A rack of up to 600 kg stands on the flat aluminium load plate of a warehouse robot and must not slide when the robot brakes at up to 1.8 m/s² or turns it. This part gives the grip. The plate is 850 x 600 mm with end arcs of radius 560 and corners of radius 110, and has a 130 mm opening in its middle through which a camera looks up. Eight M8 countersunk screws, heads 18 mm across, lie evenly spaced on a 302 mm circle about the plate's middle, two of them on its long axis; they are tightened after this part is on. The rack rests on two 40 mm wide steel rails that cross the plate. Height above the plate is limited to 13 mm. The robot works indoors; 300 a year.

Braking at 1.8 m/s² needs a friction of only 0.18, which rubber on steel gives without any pattern. The two rails bear on about 2 x 594 x 40 = 47,500 mm², so 5,900 N makes 0.12 MPa. Plain 3 mm NBR sheet carries that and takes little of the height.

It is cut flat in one piece and glued to the plate. The outline is set back 3 mm all round, to 844 x 594, so that no edge overhangs where a rack could catch and peel it. The middle hole is 136 mm for the same reason, and stays out of the camera's view.

Eight 22 mm holes on the 302 mm circle clear the screw heads by 2 mm all round, so the plate can be screwed down and removed with the pad in place.

The model, in OpenSCAD:

```openscad
// Pad.

$fn = 360;

RING_PCD = 302;
RING_SCREWS = 8;
PLATE = [850, 600, 560, 110];
PLATE_HOLE = 130;
PAD_T = 3;
PAD_IN = 3;
SIDES = [1, -1];
NOSE_STEPS = 60;
eps = 0.01;

function polar(radius, angle, about = [0, 0]) =
    about + radius * [cos(angle), sin(angle)];

// A plan outline with straight sides, arched ends and round corners, moved in by inset.
module plan(sizes, inset = 0) {
    length = sizes[0];
    width = sizes[1];
    nose = sizes[2];
    corner = sizes[3];

    // Half angle of the nose, and the corners' centres
    angle = asin((width / 2 - corner) / (nose - corner));
    x = width / 2 - corner;
    y = length / 2 - nose + (nose - corner) * cos(angle);

    hull() {
        for (sx = SIDES, sy = SIDES)
            translate([sx * x, sy * y])
                circle(r = corner - inset);
        for (s = SIDES)
            polygon([
                for (k = [0 : NOSE_STEPS])
                    s * polar(nose - inset,
                              90 - angle + 2 * angle * k / NOSE_STEPS,
                              [0, length / 2 - nose])
            ]);
    }
}

module pad() {
    difference() {
        linear_extrude(PAD_T)
            plan(PLATE, PAD_IN);
        translate([0, 0, -eps])
            cylinder(r = PLATE_HOLE / 2 + PAD_IN, h = PAD_T + 2 * eps);
        for (k = [0 : RING_SCREWS - 1])
            rotate(k * 360 / RING_SCREWS)
                translate([RING_PCD / 2, 0, -eps])
                    cylinder(r = 11, h = PAD_T + 2 * eps);
    }
}

pad();
```
